- The outermost of three concentric chimneys in an oil diffusion pump. It leads oil vapour at about 230 °C up to a ring jet and sideways into an ejector.
- Datums: boiler floor and pump axis.
- Floor: a centring rib, 104.4 mm outside and 6 mm high, its outer face coned inward at 45° from 2.5 mm up; a 5 mm pin, 6 mm high, at 52.5 mm radius opposite the backing port. The heater beneath is 104 mm across. Boiling oil stands about 15 mm deep and must flow inward.
- Ejector: a 17.46 mm aluminium tube carried by the chimney, axis 45 mm up, from 40 to 54 mm radius, facing the port.
- Skirt above: its inner cone widens downward at 35° to the axis, from 72 mm diameter at 137.6 mm height to 100 mm. The jet needs a 1.6 mm gap. The chimney centres the skirt, with about 0.5 mm of vertical play.
- Barrel: 114.65 mm bore. Pumped gas descends outside the chimney to the port, and the chimney lifts out upward for solvent cleaning.
- It bears only itself and the ejector.
- 200 a year.

Two diameters are needed. The foot is 108 mm outside and 105 mm inside, so it takes in vapour from the whole heater and fits round the rib. Carried straight up, it would leave pumped gas only 3.3 mm to the barrel and the ejector no length outside. Above the foot it therefore narrows to 89 mm, which leaves 12.8 mm.

Aluminium carries heat up the wall, so less vapour condenses on the way. The flared shape is spun from 3003 sheet as a cup with a 1.52 mm wall; its crown is then cut off and the ends are milled.

Three 4 mm prongs on the rim, bevelled at 35°, centre the skirt. The windows between them are 3.3 mm deep, which sets the 1.6 mm gap.

Two foot notches, 3.2 mm wide and 6 mm high, let oil in over the rib's cone and stay submerged. A 6.35 mm keyway clears the pin. The pin can't enter the notches, so a chimney turned the wrong way is propped up 6 mm at the pin and shows it. The 17.86 mm side hole takes the ejector for welding.

The model, in build123d:

```python
"""Outer chimney."""

from collections import namedtuple
from math import degrees, radians, sin, tan
from build123d import *

ARM_Z = 98
BOILER_Z = 46
FLOOR_T = 7
FLOOR_Z = BOILER_Z + FLOOR_T
Stage = namedtuple("Stage", "foot_d wall d seat_z throat lift crown_d rim_d notch_angle")
OUTER = Stage(108, 1.52, 89, 178, 1.6, 0.5, 72, 100, 90)
FLARE_Z, FLARE_R = 12, 5  # the outer chimney's foot flares out over the whole heater
CONE = 35
SEAT_H = 1
PRONG_W = 4
PRONGS = 3
WINDOW_END_D = 6.35
SLOPE = tan(radians(CONE))
FOOT_NOTCH_W, FOOT_NOTCH_H, KEYWAY_W, KEYWAY_H = 3.175, 6, 6.35, 7  # the index pin enters only the keyway
EJECTOR_HOLE = 17.859
PIN_D = 5
PIN_X = -52.5
UP = (Align.CENTER, Align.CENTER, Align.MIN)


def radial(radius, angle, z, x=0):
    """A plane on an upright cylinder: z outward, x round it, y up."""
    out = Vector(1, 0, 0).rotate(Axis.Z, angle)
    return Plane(Vector(x, 0, z) + out * radius, x_dir=out.rotate(Axis.Z, 90), z_dir=out)


def chimney_h(stage):
    return stage.seat_z + SEAT_H - FLOOR_Z


def window_size(stage):
    """Radius, half angle and depth of the vapour window between two prongs."""
    radius = (stage.d - stage.wall) / 2
    depth = SEAT_H + stage.throat / sin(radians(CONE)) - stage.lift
    return radius, 180 / PRONGS - degrees((PRONG_W + WINDOW_END_D) / 2 / radius), depth


def flare_line(bottom, top):
    """The inside of the spun outer chimney as (radius, height), from its foot up."""
    foot, neck = OUTER.foot_d / 2 - OUTER.wall, OUTER.d / 2 - OUTER.wall
    with BuildLine(mode=Mode.PRIVATE) as inside:
        FilletPolyline((foot, bottom), (foot, FLARE_Z), (neck, FLARE_Z + (foot - neck) / SLOPE), (neck, top), radius=FLARE_R)
    return inside.wire()


def chimney(stage, wall):
    radius, top = stage.d / 2, chimney_h(stage)
    arc_r, half, depth = window_size(stage)
    with BuildPart() as tube:
        with BuildSketch(Plane.XZ):
            add(wall)
            Polygon((radius, top - SEAT_H), (radius, top), (radius - SEAT_H * SLOPE, top), align=None, mode=Mode.SUBTRACT)
        revolve()
        with BuildSketch(Plane.XY.offset(top)):
            with BuildLine(mode=Mode.PRIVATE):
                window = CenterArc((0, 0), arc_r, -half, 2 * half)
            with PolarLocations(0, PRONGS):
                SlotArc(window, WINDOW_END_D)
        extrude(amount=-depth, mode=Mode.SUBTRACT)
        with BuildSketch():  # oil notches, on alternate sides from chimney to chimney
            Rectangle(2 * stage.foot_d, FOOT_NOTCH_W, rotation=stage.notch_angle)
        extrude(amount=FOOT_NOTCH_H, mode=Mode.SUBTRACT)
    return tube.part


with BuildSketch() as wall:
    with BuildLine():
        add(flare_line(0, chimney_h(OUTER)))
    sweep(Edge.make_line((OUTER.foot_d / 2 - OUTER.wall, 0), (OUTER.foot_d / 2, 0)))
with BuildPart() as outer:
    add(chimney(OUTER, wall.sketch))
    with Locations((PIN_X, 0)):
        Box(2 * PIN_D, KEYWAY_W, KEYWAY_H, align=UP, mode=Mode.SUBTRACT)
    with Locations(radial(OUTER.d / 2, 0, ARM_Z - FLOOR_Z)):
        Hole(EJECTOR_HOLE / 2, 2 * OUTER.wall)

result = outer.part
```
